An optical encoder needs one body that holds spindle, lamp and circuit board in line. Mounting face z = 0, rearwards positive; angles from +x.

- Motor: 57 bore, 6.5 deep or more, with an O-ring at the face. On a 72 circle: M3 threads at 0° and 180°, a 3 mm dowel at 270°.
- Cover: 82 across, 57 bore with an O-ring, clamped by four M4 that pass on a 72 circle from 45° into the motor. Removing it must not shift the encoder.
- Spindle: two bearings 8 x 16 x 5, from z = 5.8 to 17, with 1.2 between them. A 12 mm coupling turns ahead of them, to z = 3.3.
- Code disc: 37 across, z = 20.3 to 21.3.
- Board: front face at z = 24. At radius 22.5: M2.5 screws at 30°, 150° and 270°, 2 mm dowels at 0° and 180°.
- Lamp: 6 x 10, at radius 15.5, 90°, below the disc.
- 20,000 a year.

Bearing bore, board posts and lamp seat share one A380 casting, so disc, lamp and sensor are lined up from one body. The critical faces are turned after casting.

A plate 4.5 mm thick has a 57 mm spigot on each side. The front one is 6 mm long, so it guides the encoder before dowel and coupling engage. The rear one is 3.5 mm long and centres the cover. Two countersunk M3 screws and the dowel hold the base by itself. Their heads lie 0.1 mm below the face, so the cover sits flat and can come off without losing the zero.

The hub is bored 16.02 mm in one pass for both bearings, with 0.02 mm for retaining compound. The front opening stays as cast, 13.1 mm at its narrow end, which is 0.55 mm clear of the coupling all round.

Five tapered posts rise to z = 24, three tapped and two reamed. They clear the disc's edge by about 1 mm. The lamp has its own boss, with a seat at z = 8.

The model, in CadQuery:

```python
"""Encoder base."""

import math
import cadquery as cq

STOCK = 0.6  # machining stock
CORE_DRAFT = 3
SPIGOT_PLAY = 0.04  # on the diameter
BOND_PLAY = 0.02  # for retaining compound
PITCH = {2.5: 0.45, 3: 0.5, 4: 0.7, 5: 0.8, 10: 1.25}
CLEAR = {2.5: 2.7, 3: 3.4, 4: 4.5, 5: 5.5}
SPIGOT_WALL = 3
ENCODER_D = 82
ENCODER_SPIGOT_D = 57
ENCODER_CIRCLE = 72
BASE_SPIGOT_L, HOOD_SPIGOT_L = 6, 3.5  # the base's spigot guides before its dowel and the spindle's tongue meet
BASE_DOWEL = (3, 8)
BASE_DOWEL_PLAY = 0.02
BASE_T, BASE_BEARING, BASE_SHOULDER, BASE_HUB_D, BASE_OPENING_D = 4.5, (8, 16, 5), 5.8, 22, 13.5  # 688
PRELOAD_GAP = 1.2  # a wave washer between the outer rings presses them apart, against the spindle's shoulder and its snap ring
BASE_BEARINGS_AT = [BASE_SHOULDER, BASE_SHOULDER + BASE_BEARING[2] + PRELOAD_GAP]
BASE_HUB_END = BASE_BEARINGS_AT[1] + BASE_BEARING[2]
BASE_SINK = 6.92
POST_R, POST_D, POST_END, POST_ANGLE = 22.5, 5.5, 24, 30
BOARD_DOWEL = (2, 6)
BOARD_DOWEL_SEAT = 4
TRACK_R = 15.5
LAMP_D = 6
LAMP_SEAT = 8
LAMP_BOSS_END = 12


def polar(r, angle):
    return r * math.cos(math.radians(angle)), r * math.sin(math.radians(angle))


def circle_of(d, count, start):
    return [polar(d / 2, start + 360 * k / count) for k in range(count)]


def slope(length, angle):
    return length * math.tan(math.radians(angle))


def level(z):
    return cq.Workplane("XY", origin=(0, 0, z))


def revolved(points):
    return cq.Workplane("XZ").polyline(points).close().revolve(360, (0, 0, 0), (0, 1, 0))


def drill_depth(d, thread):
    return thread + 2 * PITCH[d]


def tapped(d, thread):
    """A blind tapped hole from z = 0 downwards."""
    core, deep = (d - PITCH[d]) / 2, drill_depth(d, thread)
    return revolved([(0, 0), (d / 2, 0), (d / 2, -thread), (core, -thread), (core, -deep), (0, -deep - slope(core, 31))])


def reamed(d, depth):
    """A blind dowel hole from z = 0 downwards, drilled 0.2 under its size and 1 deeper."""
    core = d / 2 - 0.1
    return revolved([(0, 0), (d / 2, 0), (d / 2, -depth), (core, -depth), (core, -depth - 1), (0, -depth - 1 - slope(core, 31))])


def spigot_cut(d, length, face, way, inside, outside):
    """A turned spigot and the face round it, from the spigot's tip outwards; way is 1 if it points to the rear."""
    r, tip = (d - SPIGOT_PLAY) / 2, face + way * length
    return [(inside, tip), (r - 0.3, tip), (r, tip - way * 0.6), (r, face), (outside, face)]


def outer_cut(path, z):
    """What a cut along path takes away, as far as the plane z."""
    return revolved([*path, (path[-1][0], z), (path[0][0], z)])


def inner_cut(path):
    """What lies between path and the axis."""
    return revolved([*path, (0, path[-1][1]), (0, path[0][1])])


ENCODER_SCREWS = circle_of(ENCODER_CIRCLE, 4, 45)
BASE_SCREWS, BASE_DOWEL_PLACE = circle_of(ENCODER_CIRCLE, 2, 0), polar(ENCODER_CIRCLE / 2, 270)
BASE_FRONT = [
    *spigot_cut(ENCODER_SPIGOT_D, BASE_SPIGOT_L, 0, -1, ENCODER_SPIGOT_D / 2 - SPIGOT_WALL - 1.5, ENCODER_D / 2 - 0.3),
    (ENCODER_D / 2, 0.3), (ENCODER_D / 2, BASE_T + 1)]
BASE_BACK = spigot_cut(ENCODER_SPIGOT_D, HOOD_SPIGOT_L, BASE_T, 1, POST_R + POST_D / 2 + 1.5, ENCODER_D / 2 + 1.5)
BASE_BORE_R = (BASE_BEARING[1] + BOND_PLAY) / 2
BASE_BORE = [(BASE_BORE_R + 0.3, BASE_HUB_END), (BASE_BORE_R, BASE_HUB_END - 0.3), (BASE_BORE_R, BASE_SHOULDER)]
POSTS, DOWEL_POSTS = circle_of(2 * POST_R, 3, POST_ANGLE), circle_of(2 * POST_R, 2, 0)
LAMP = polar(TRACK_R, 90)
POST_THREAD = 6


def encoder_base_casting():
    rim, out, hub, seat = ENCODER_D / 2 + 0.7, ENCODER_SPIGOT_D / 2 + 0.7, BASE_HUB_D / 2, BASE_BEARING[1] / 2 - 0.4
    inside, front, back = ENCODER_SPIGOT_D / 2 - SPIGOT_WALL, -BASE_SPIGOT_L - STOCK, BASE_T + HOOD_SPIGOT_L + STOCK
    body = revolved([
        (rim, BASE_T + STOCK), (rim - 0.3, -STOCK), (out, -STOCK), (out - 0.3, front), (inside, front), (inside - 0.4, 0),
        (BASE_OPENING_D / 2 - 0.2, 0), (BASE_OPENING_D / 2 + 0.2, BASE_SHOULDER + STOCK), (seat - 0.4, BASE_SHOULDER + STOCK), (seat, BASE_HUB_END),
        (hub, BASE_HUB_END), (hub + 0.7, BASE_T), (inside - 0.4, BASE_T), (inside, back - STOCK), (out - 0.3, back - STOCK), (out, BASE_T + STOCK)])

    def is_web_corner(edge):
        z = edge.Center().z
        return edge.geomType() == "CIRCLE" and edge.radius() > hub and min(abs(z), abs(z - BASE_T)) < 0.01

    return (
        body.edges().filter(is_web_corner).fillet(1)
        .copyWorkplane(level(BASE_T - 1))
        .pushPoints([*POSTS, *DOWEL_POSTS])
        .circle(POST_D / 2 + 0.7)
        .extrude(POST_END - BASE_T + 1, taper=1.8)
        .copyWorkplane(level(BASE_T - 1))
        .pushPoints([LAMP])
        .circle((LAMP_D + 4.5) / 2)
        .extrude(LAMP_BOSS_END - BASE_T + 1, taper=CORE_DRAFT)
    )


part = (
    encoder_base_casting()
    .cut(revolved([*BASE_FRONT, (ENCODER_D / 2 + 2, BASE_T + 1), (ENCODER_D / 2 + 2, -BASE_SPIGOT_L - 2), (BASE_FRONT[0][0], -BASE_SPIGOT_L - 2)]))
    .cut(outer_cut(BASE_BACK, POST_END))
    .cut(inner_cut(BASE_BORE))
    .copyWorkplane(level(BASE_T))
    .pushPoints(ENCODER_SCREWS)
    .hole(CLEAR[4])
)
for x, y in POSTS:
    part = part.cut(tapped(2.5, POST_THREAD).translate((x, y, POST_END)))
for x, y in DOWEL_POSTS:
    part = part.cut(reamed(BOARD_DOWEL[0], BOARD_DOWEL_SEAT).translate((x, y, POST_END)))

result = (
    part.copyWorkplane(level(BASE_T))
    .pushPoints(BASE_SCREWS)
    .cskHole(CLEAR[3], BASE_SINK, 90)
    .copyWorkplane(level(BASE_T))
    .pushPoints([BASE_DOWEL_PLACE])
    .hole(BASE_DOWEL[0] + BASE_DOWEL_PLAY)
    .copyWorkplane(level(LAMP_BOSS_END))
    .pushPoints([LAMP])
    .hole(LAMP_D + 0.1, LAMP_BOSS_END - LAMP_SEAT)
)
```
